On each side of a drone's nose a lamp hangs on a post between two 1.5 mm plates, 39 mm apart, and sends about 11 W through that post to a bought finned heat sink. Take the post's main M3 screw axis as datum, x aft, heights from mid-gap. The upper plate has a hole on the axis only; the lower has a second one 10.5 mm ahead, to stop turning. On the axis, M3x10 screws pass 4 mm of plate and fittings first; the second hole takes an M3x8 through the plate alone. The lamp lies flat against a side face 6 mm from the axis, and its two M3 threads sit 5.3 mm ahead of the axis at heights ±12 mm. The heat sink bolts on behind with two M2x6 screws at heights ±5.4 mm, through a 3 mm base. One part should serve left and right; 120 a year.

Conduction asks for a solid metal block, and a length of 20 x 12 mm flat bar in 6061-T6 is already one. Sawn to 39 mm, it needs only drilling and tapping. Carrying 11 W over 20 mm through 12 x 39 mm costs 11 × 0.02 / (167 × 0.000468) = 2.8 K, so with heat paste in the joints to lamp and fins, which dry could cost more than the bar, the fins run nearly as hot as the lamp.

The bar reaches from 14 mm ahead of the axis to 6 mm behind it. Both ends have the same two M3 threads, 8 mm deep, although the upper plate uses only one. The post is alike on both flanks, and so serves either side of the aircraft; the spare thread lets it go in either end up.

The lamp's two 3.4 mm holes pass right across, between the end threads, with about 2 mm of metal on either side. The rear face has two M2 threads, 5 mm deep. Black anodising protects it.

The part in build123d (millimetres):

```python
"""Lamp post."""

from functools import cache
from build123d import *

SIDES = (1, -1)  # here the upper and the lower end
FORE = (-1, 0, 0)
ON_BASE = (Align.CENTER, Align.CENTER, Align.MIN)
M3_CLEAR = 3.4
POST_L = 39
POST_THREAD_L = 8
LAMP_X = -272
WINDOW_THREAD_L = 5
LAMP_SCREW = (9.7, 12)
LAMP_POST = (-257, 137)
LAMP_POST_L, LAMP_POST_W, LAMP_POST_MIDDLE, LAMP_POST_CLOCK = 20, 12, -4, -10.5  # a second screw, from below, keeps the post from turning
LAMP_SINK_W = 28
LAMP_FIN_T = 1
LAMP_FIN_COUNT = 6
LAMP_FIN_PITCH, LAMP_POST_BACK = (LAMP_SINK_W - LAMP_FIN_T) / (LAMP_FIN_COUNT - 1), LAMP_POST_MIDDLE + LAMP_POST_L / 2


def pin(start, way, diameter, length, mode=Mode.ADD):
    """A round boss from a point along a direction."""
    with Locations(Plane(Vector(start), z_dir=Vector(way))):
        Cylinder(diameter / 2, length, align=ON_BASE, mode=mode)


def bore(start, way, diameter, depth):
    pin(start, way, diameter, depth, Mode.SUBTRACT)


def tapped_hole(start, way, diameter, core, thread_depth, drill_depth):
    """A blind thread, with the tap drill's hole and point under it."""
    bore(start, way, diameter, thread_depth)
    bore(start, way, core, drill_depth)
    with Locations(Plane(Vector(start) + Vector(way) * drill_depth, z_dir=Vector(way))):
        Cone(core / 2, 0, 0.3 * core, align=ON_BASE, mode=Mode.SUBTRACT)


@cache
def make_lamp_post():
    """The lamp lies against its face at -y, and hands its heat through it to the fins at +x."""
    with BuildPart() as post:
        with Locations((LAMP_POST_MIDDLE, 0, 0)):
            Box(LAMP_POST_L, LAMP_POST_W, POST_L)
        for way in SIDES:
            for x in (0, LAMP_POST_CLOCK):
                tapped_hole((x, 0, way * POST_L / 2), (0, 0, -way), 3, 2.5, POST_THREAD_L, POST_THREAD_L + 1)
            bore((LAMP_X + LAMP_SCREW[0] - LAMP_POST[0], LAMP_POST_W / 2, way * LAMP_SCREW[1]), (0, -1, 0), M3_CLEAR, LAMP_POST_W)
            tapped_hole((LAMP_POST_BACK, 0, way * LAMP_FIN_PITCH), FORE, 2, 1.6, WINDOW_THREAD_L, WINDOW_THREAD_L + 1.5)
    return post.part


result = make_lamp_post()
```
